A drone's hydrogen cylinder is taken off for filling and gets knocked about. This part shields the dome at its valve end.

The datum is the middle of the cylinder, with x along its axis towards the valve.

- The straight body has a radius of 110 mm and ends at x = 155. The dome is half an ellipse, 108 mm long.
- The neck has a radius of 24 mm and ends at x = 282. A regulator screws into it, so its face must stay free.
- A saddle and strap hold the body up to x = 122.
- A coloured cover in four quarters, 1.2 mm thick, lies flush on the front between radii of 31 and 100 mm. Its joints need support.
- Cylinders vary slightly in diameter, and the part must still fit.
- Laid on its side, the 6 kg cylinder rests on both ends, 30 N each.
- 50 are needed a year.

A shield works best with air behind it, so the bumper is a thin shell that stands off the dome. At x = 231 the gap is 19 mm straight out from the axis, and 14 mm by the shortest way to the dome. I sinter it in PA12, which is tough and needs no mould for 50 pieces.

It touches the cylinder only at a rim 8 mm long, on the straight part from x = 147 to 155. The rim has 0.15 mm of clearance. It is 2.5 mm thick and the shell beyond it 1.2 mm, so both can stretch over a full-size cylinder before the bumper is bonded.

The front is recessed by 1.2 mm for the cover. Under it only two rings and four spokes remain, since the cover closes the openings. The spokes are 10 mm wide and lie under the cover's joints, so each quarter is bonded along all its edges.

The centre hole clears the neck by 0.3 mm, and the shell ends 11 mm behind the neck's face. Six tabs, cut free by U-shaped slots, stand round the side.

The model, in build123d:

```python
"""Front bumper."""

from build123d import *

SUB = Mode.SUBTRACT
TANK_R = 110
BOSS_R = 24
NECK_END = 282
SHELL_T, FACE_T, SHELL_FIT, RIM_L = 1.2, 1.2, 0.15, 8  # the thin rims stretch over a full-size cylinder
FACE_TURN, BED_SPOKE, BED_WINDOW = -3, 10, (37, 93)  # the face is bonded on two rings and on a spoke under each seam
BUMPER_R = TANK_R + SHELL_FIT + 2.5
FRONT_RIM, FRONT_BAND = 147, [(165, BUMPER_R), (187, 111.6), (208, 108.3), (231, 100)]
FRONT_FACE = [(231, 100), (245, 89), (260, 67), (268.5, 45), (271, 31)]
TAB_X = (186, 168)
TAB_L = 28
TAB_W = 13
TAB_CUT = 3.5
TABS = 6


def xy(z=0):
    return Plane.XY.offset(z)


def yz(x=0):
    return Plane.YZ.offset(x)


def inward(points, depth):
    """A dome's profile, so much further in."""
    out = []
    for k, (x, r) in enumerate(points):
        a, b = points[max(k - 1, 0)], points[min(k + 1, len(points) - 1)]
        way = Vector(b[0] - a[0], b[1] - a[1]).normalized() if r else Vector(0, -1)
        out.append((x + depth * way.Y, r - depth * way.X))
    return out


def tab_slots(x):
    """The U-shaped slot round one of the bumper's tabs."""
    with BuildSketch(xy(TANK_R - 12)) as slots:
        with Locations((x + TAB_L / 2, 0)):
            Rectangle(TAB_L, TAB_W)
        with Locations((x + TAB_L / 2 + TAB_CUT, 0)):
            Rectangle(TAB_L, TAB_W - 2 * TAB_CUT, mode=SUB)
    return slots.sketch


LIP_R, FACE_SEAT = TANK_R + SHELL_FIT, inward(FRONT_FACE, FACE_T)


def bed_windows():
    with BuildSketch(yz()) as windows:
        Circle(BED_WINDOW[1])
        Circle(BED_WINDOW[0], mode=SUB)
        for turn in (FACE_TURN, FACE_TURN + 90):
            Rectangle(2 * TANK_R, BED_SPOKE, rotation=turn, mode=SUB)
    return windows.sketch


lining, bed = inward(FRONT_BAND, SHELL_T)[:-1], inward(FRONT_FACE, FACE_T + SHELL_T)
with BuildPart() as bumper:
    with BuildSketch():
        with BuildLine():
            Polyline(lining[0], (FRONT_RIM + RIM_L + 2, lining[0][1]), (FRONT_RIM + RIM_L, LIP_R), (FRONT_RIM, LIP_R), (FRONT_RIM, BUMPER_R), FRONT_BAND[0])
            Spline(*FRONT_BAND)
            Line(FRONT_FACE[0], FACE_SEAT[0])
            Spline(*FACE_SEAT)  # bed of the red face
            Polyline(FACE_SEAT[-1], FRONT_FACE[-1], (FRONT_FACE[-1][0], BOSS_R + 0.3), (bed[-1][0], BOSS_R + 0.3), bed[-1])
            Spline(*bed)
            Spline(*lining, bed[0])
        make_face()
    revolve(axis=Axis.X)
    extrude(bed_windows(), NECK_END, mode=SUB)
    for k in range(TABS):
        extrude(tab_slots(TAB_X[0]).rotate(Axis.X, 360 / TABS * k), 20, mode=SUB)

result = bumper.part
```
